Guard for the spinning blades of a robotic mower; it travels up and down with the cutter. Heights are from the motor cup's underside, angles from the mower's left side, anticlockwise from above, with the nose at 270 degrees.

- Cup: four spigots, 8 mm across and 3 mm long, 32 mm from the axis at 74, 164, 251 and 347 degrees, with M4 threads and 12 mm washers.
- Cooling fins under the cup, 2.6 mm thick, run from 18 to 32 mm from the axis and need free air. They stand in threes, 20 degrees apart, about 29, 119, 209 and 299 degrees, which leaves room round the spigots.
- Blades sweep a radius of 160 mm at -30 mm; their screw heads reach -33 mm.
- Room: radius 175 mm. Above, a fixed collar comes within 1 mm out to a radius of 44 mm; elsewhere 5 mm is free.
- Grass must enter from the front, but a 12 mm test finger must not.
- A 100 N push on the rim must not bring it into the blades.
- Wet grass, stones. 10,000 a year.

The guard must be stiff, light and indifferent to wet grass. Glass-filled polypropylene, injection moulded with a 3 mm wall, suits that.

It is a shallow bell of 169 mm radius. The skirt ends at -37 mm, 4 mm below the screw heads, and leaves about 5.5 mm beside the blade tips. The knee between top and skirt is rounded, 3 mm inside and 6 mm outside, because a push on the rim bends it there. Whether 100 N leaves the skirt clear is to be tested.

The top slopes down from the cup. Eight ribs use the space above this slope and never rise over the mounting face, so they stay clear of the fixed collar.

In front the skirt becomes a comb of 27 gaps, each 8 mm wide and 15 mm high. They end about 7 mm above the blades, so grass meets the blades upright.

A 68 mm eye lets the fins through. The 15 mm lugs round the four holes reach into it between the groups of fins, and clear them by about 3 mm. The holes fit over the spigots, which take the screws' clamp in place of the plastic.

The model, in build123d:

```python
"""Shield. Its skirt shuts the blades in. Ahead it is a comb that lets the grass through, but no finger. Its top, under the cup, is at z = 0."""

import math
from build123d import *

WALL = 3
DRAFT = 1
CUT_Z = 50
CUP_Z = 80
CUP_D = 74
SHIELD_SCREW_R = 32
CUP_SCREWS = (45, 135, 222, 318)
SPIGOT_D = 8
SKIRT_DROP = 7  # how far the shield reaches below the blades
SHIELD_R, SHIELD_H, SHIELD_EYE = 169, CUP_Z - CUT_Z + SKIRT_DROP, 68
SHIELD_KNEE = 3  # the inside radius where its top turns into the skirt
COMB_GAPS, COMB_PITCH, COMB_GAP, COMB_H = 27, 5, 8, 15  # pitch in degrees
SCREW_TURN = 29


def tan(degrees):
    return math.tan(math.radians(degrees))


def polar(r, degrees):
    return (r * math.cos(math.radians(degrees)), r * math.sin(math.radians(degrees)))


def turned(*profile):
    """A solid of revolution about z, through (r, z)."""
    with BuildPart() as p:
        with BuildSketch(Plane.XZ):
            Polygon(*profile, align=None)
        revolve(axis=Axis.Z)
    return p.part


def peg(d, z0, z1, draft=DRAFT):
    """A round boss or core pin, d across at z0, that narrows toward z1."""
    return turned((0, z0), (d / 2, z0), (d / 2 - abs(z1 - z0) * tan(draft), z1), (0, z1))


def rod(d, z0, z1):
    return peg(d, z0, z1, 0)


def prism(outline, z0, z1, draft=DRAFT):
    """A drafted body that has this outline at z0 and narrows toward z1."""
    with BuildPart() as p:
        extrude(Pos(0, 0, z0) * outline, amount=abs(z1 - z0), dir=(0, 0, 1), taper=draft)
        if z1 < z0:
            mirror(about=Plane.XY.offset(z0), mode=Mode.REPLACE)
    return p.part


def oblong(w, l, r=0):
    with BuildSketch() as s:
        RectangleRounded(w, l, r) if r else Rectangle(w, l)
    return s.sketch


def pad(w, l, r, z0, z1, draft=DRAFT):
    """A block with round corners, w by l at z0, that narrows toward z1."""
    return prism(oblong(w, l, r), z0, z1, draft)


def rib(t, *outline, draft=0.5):
    """A rib in the plane y = 0 with this outline (x, z); it is t thick at the first point's height, its root."""
    xs, root = [x for x, _ in outline], outline[0][1]
    tip = max((z for _, z in outline), key=lambda z: abs(z - root))
    with BuildPart() as p:
        with BuildSketch(Plane.XZ.offset(-t)):
            Polygon(*outline, align=None)
        extrude(amount=2 * t, dir=(0, -1, 0))
        with Locations(((min(xs) + max(xs)) / 2, 0)):
            add(pad(max(xs) - min(xs) + 10, t, 0, root, tip, draft), mode=Mode.INTERSECT)
    return p.part


def cup_screws(r, turn=0):
    return [polar(r, angle + turn) for angle in CUP_SCREWS]


def shield_line(drop):
    return [(CUP_D / 2 + 12, -drop), (SHIELD_R - 14 - drop * 0.3, -9 - drop), (SHIELD_R - 2 - drop * 0.85, -15 - drop * 0.6), (SHIELD_R - drop, -SHIELD_H)]


def comb_gaps():
    gap = Pos(SHIELD_R, 0) * pad(20, COMB_GAP, 0, -SHIELD_H, COMB_H - SHIELD_H, 3)
    return [Rot(0, 0, (k - (COMB_GAPS - 1) / 2) * COMB_PITCH - 90) * gap for k in range(COMB_GAPS)]


outside, inside = shield_line(0), shield_line(WALL)
with BuildPart() as p:
    with BuildSketch(Plane.XZ) as s:
        Polygon((SHIELD_EYE / 2, 0), *outside, *inside[::-1], (SHIELD_EYE / 2, -WALL), align=None)
        for knee, r in ((inside[2], SHIELD_KNEE), (outside[2], SHIELD_KNEE + WALL)):
            fillet(s.vertices().sort_by_distance(knee)[0], r)
    revolve(axis=Axis.Z)
    with PolarLocations(0, 8, SCREW_TURN):
        add(rib(2, (SHIELD_R - 16, -10), (SHIELD_R - 20, -3), (CUP_D / 2 + 13, -0.5), (CUP_D / 2 + 13, -1.5)))
    with Locations(*cup_screws(SHIELD_SCREW_R, SCREW_TURN)):
        add(rod(SPIGOT_D + 7, -WALL, 0))
        add(rod(SPIGOT_D + 0.3, -WALL, 0), mode=Mode.SUBTRACT)
    add(comb_gaps(), mode=Mode.SUBTRACT)

result = p.part
```
